Left half of the cover between a robot's base and its torso. It must come off sideways with the torso standing. 100 a year, indoors.

- Datum: robot's centre on the ground; x left, y rearward, z up.
- Below: a bumper belt, top z = 229, reaching x = 250, y = −255 and y = 288. It slides 10 mm fore and aft, 3 mm sideways.
- Above: the torso's collar, underside z = 284, reaching x = 147, y = −222 and y = 243.
- Inside: 16 mm posts up to z = 284 at (80, −60), (82, 182), (114, 150); a prop at (0, 224), top z = 280.5.
- Lidar at (0, −148): needs a clear view ahead and to both sides from z = 237 to 284. Its ring has a groove of radius 42, z = 234 to 237.5.
- Support: cups, 11 mm across, at (124, −220), (221, −112), (221, 112).
- The right half mirrors it.

This is a broad, thin, curved cover in small numbers, so I form it in 3 mm ABS. Both halves come from one tool and are trimmed by router.

The rim's lower edge is at z = 232, 3 mm above the belt, so the belt slides free. The rim's flat top is at 237, the floor of the lidar's view. Behind the lidar a wall rises at about y = −82, which leaves the view open past the half circle on both sides. From there back, a hollow curve climbs from the rim to z = 283.5, just under the collar.

The top is open to x = 126, from y = −70 to 214. That clears the outermost post by 4 mm, and because the half is open at the middle line, it slides out past all the posts. The strip behind the opening rests on the prop.

At the front, half of an 86 mm hole slips into the lidar ring's groove, which holds the edge without a screw. Three 11 mm holes take the cups.

The part in build123d (millimetres):

```python
"""Left deck."""

import math
from functools import cache
from build123d import *

WALL = 3  # formed ABS covers
GAP = 1  # seam between two covers
BUTT = 0.15  # room for the trimmed edge of a formed cover where it butts on another
BELT_Z1 = 229
DECK_Z0 = 232
DECK_Z = 237
DECK_PLAN = (250, 1400, 255, 1100, 115, 280, 350, 85)
RIM_PROFILE = ((4, BELT_Z1 - 12, 0), (6, DECK_Z, 6))
DECK_SCREWS = ((124, -220), (221, -112), (221, 112))
CUP_D = 11
COLLAR_Z0 = 284
COLLAR_PLAN = (147, 6000, 222, 2500, 42, 243, 2500, 54)
RISE_INSET, RISE_Z, RISE_CLIMB, RISE_BOW = 15, DECK_Z - 1, 35, 13  # the slope from rim to collar is a parabola
SLOT_Y = -82  # back wall of the lidar slot
DECK_OPENING = (126, -70, 214)  # half width, y0, y1
LIDAR_Y = -148
LIDAR_D = 78
SIDES = (1, -1)
UP = (0, 0, 1)
FAR = 600


def polygon(corners):
    """A flat face through corners (x, y) or (x, y, rounding)."""
    face = Face(Wire.make_polygon([c[:2] for c in corners]))
    for corner in corners:
        if len(corner) > 2 and corner[2]:
            face = face.fillet_2d(corner[2], [face.vertices().sort_by_distance((*corner[:2], 0))[0]])
    return face if face.normal_at().Z > 0 else -face


def block(x0, x1, y0, y1, z0, z1):
    return Solid.make_box(abs(x1 - x0), abs(y1 - y0), abs(z1 - z0), Plane((min(x0, x1), min(y0, y1), min(z0, z1))))


def slab(z0, z1):
    return block(-FAR, FAR, -FAR, FAR, z0, z1)


def rod(d, start, way, length):
    return Solid.make_cylinder(d / 2, length, Plane(start, z_dir=way))


def prism(face, plane, start, end):
    """A flat face laid on a plane, and drawn out from start to end along its normal."""
    return Solid.extrude(plane.offset(start) * face, plane.z_dir * (end - start))


def oblong(u0, u1, v0, v1, r):
    return polygon([(u0, v0, r), (u1, v0, r), (u1, v1, r), (u0, v1, r)])


def polar(r, angle):
    return r * math.cos(math.radians(angle)), r * math.sin(math.radians(angle))


def cut(*shapes):
    add(list(shapes), mode=Mode.SUBTRACT)


def plan_arcs(plan):
    """The eight tangent arcs of a plan, anticlockwise: (centre, radius, first angle, last angle)."""
    half, side = plan[:2]

    def corner(reach, end, r):
        p, q = Vector(half - side, 0), Vector(0, reach - end)
        way, span = (q - p).normalized(), (q - p).length
        along = ((side - r) ** 2 - (end - r) ** 2 + span**2) / (2 * span)
        across = math.sqrt((side - r) ** 2 - along**2)
        c = max((p + way * along + Vector(-way.Y, way.X) * across * s for s in SIDES), key=lambda v: v.X + v.Y)
        return c.X, c.Y, r, math.degrees(math.atan2(c.Y, c.X - p.X)), math.degrees(math.atan2(c.Y - q.Y, c.X)), q.Y, end

    fx, fy, fr, f0, f1, fq, fe = corner(*plan[2:5])
    bx, by, br, b0, b1, bq, be = corner(*plan[5:8])
    return [((half - side, 0), side, -f0, b0), ((bx, by), br, b0, b1), ((0, bq), be, b1, 180 - b1), ((-bx, by), br, 180 - b1, 180 - b0),
            ((side - half, 0), side, 180 - b0, 180 + f0), ((-fx, -fy), fr, 180 + f0, 180 + f1), ((0, -fq), fe, 180 + f1, 360 - f1), ((fx, -fy), fr, 360 - f1, 360 - f0)]


def plan_wire(plan, inset=0, z=0):
    return Wire([Edge.make_three_point_arc(*(Vector(*c, z) + Vector(*polar(r - inset, a)) for a in (a0, (a0 + a1) / 2, a1))) for c, r, a0, a1 in plan_arcs(plan)])


@cache
def barrel(plan, profile, wall=0):
    """A profile swept round a plan and closed flat above and below; with wall, the room inside it."""
    section = polygon([(-FAR, profile[0][1]), *((-inset, z, r) for inset, z, r in profile), (-FAR, profile[-1][1])])
    if wall:
        section = Face(section.outer_wire().offset_2d(-wall, kind=Kind.INTERSECTION))
    edges = [e for e in section.edges() if e.bounding_box().min.X > -FAR / 2]
    faces = [Face.revolve(Pos(*c) * Rot(Z=a0) * Pos(r, 0) * (Plane.XZ * e), a1 - a0, Axis((*c, 0), (0, 0, 1))) for c, r, a0, a1 in plan_arcs(plan) for e in edges]
    ends = sorted((e @ t for e in edges for t in (0, 1)), key=lambda p: p.Y)
    return Solid(Shell(faces + [Face(plan_wire(plan, -p.X, p.Y)) for p in (ends[0], ends[-1])])).fix()


@cache
def deck_rise(wall=0):
    """The deck's concave slope from its rim up to the collar."""
    plans = plan_arcs([v - RISE_INSET for v in DECK_PLAN]), plan_arcs([v - GAP for v in COLLAR_PLAN])
    breaks = sorted(arc[2] % 360 for arcs in plans for arc in arcs)
    angles = [a + (b - a) * half for a, b in zip(breaks, [*breaks[1:], breaks[0] + 360]) for half in (0, 0.5)]

    def spot(angle, share):
        rim, collar = (next(Vector(*c) + Vector(*polar(r, angle)) for c, r, a0, a1 in arcs if (angle - a0 + 1e-6) % 360 <= a1 - a0 + 2e-6) for arcs in plans)
        out = Vector(*polar(1, angle))
        inset = wall * math.hypot(1, (rim - collar).dot(out) / (RISE_CLIMB + 2 * RISE_BOW * share))
        return rim + (collar - rim) * share - out * inset + Vector(0, 0, RISE_Z + RISE_CLIMB * share + RISE_BOW * share**2)

    def row(share):
        spots = [spot(angle, share) for angle in (*angles, angles[0])]
        return Wire([Edge.make_three_point_arc(*spots[k:k + 3]) for k in range(0, len(angles), 2)])

    foot = -0.07 if wall else 0
    return Solid.make_loft([row(foot + (1 - foot) * k / 3) for k in range(4)]) & slab(0, COLLAR_Z0 - GAP / 2 - wall)


@cache
def deck_body(wall=0):
    behind_slot = prism(polygon([(SLOT_Y - 5 + wall, DECK_Z - 10), (FAR, DECK_Z - 10), (FAR, COLLAR_Z0 + 10), (SLOT_Y + 2 + wall, COLLAR_Z0 + 10)]), Plane.YZ, -FAR, FAR)
    rise = (deck_rise(wall) & behind_slot).solid()
    faces = rise.faces().filter_by(GeomType.PLANE)
    back, foot, top = faces.sort_by(Axis.Y)[0], faces.sort_by(Axis.Z)[0], faces.sort_by(Axis.Z)[-1]
    return barrel(DECK_PLAN, RIM_PROFILE, wall).fuse(rise.fillet(4 - wall, list({*back.edges(), *top.edges()} - {*foot.edges()})))


def deck_opening():
    return oblong(-DECK_OPENING[0], DECK_OPENING[0], *DECK_OPENING[1:], 20)


@cache
def make_left_deck():
    """The halves butt on the middle line, and each slides out sideways from under the torso"""
    with BuildPart() as part:
        add(deck_body() & block(BUTT, FAR, -FAR, FAR, DECK_Z0, FAR))
        cut(deck_body(WALL))
        cut(prism(deck_opening(), Plane.XY, COLLAR_Z0 - 6, FAR), rod(LIDAR_D + 8, (0, LIDAR_Y, BELT_Z1), UP, 20))
        cut(*(rod(CUP_D, (*spot, DECK_Z0), UP, 30) for spot in DECK_SCREWS))
    return part.part


result = make_left_deck()
```
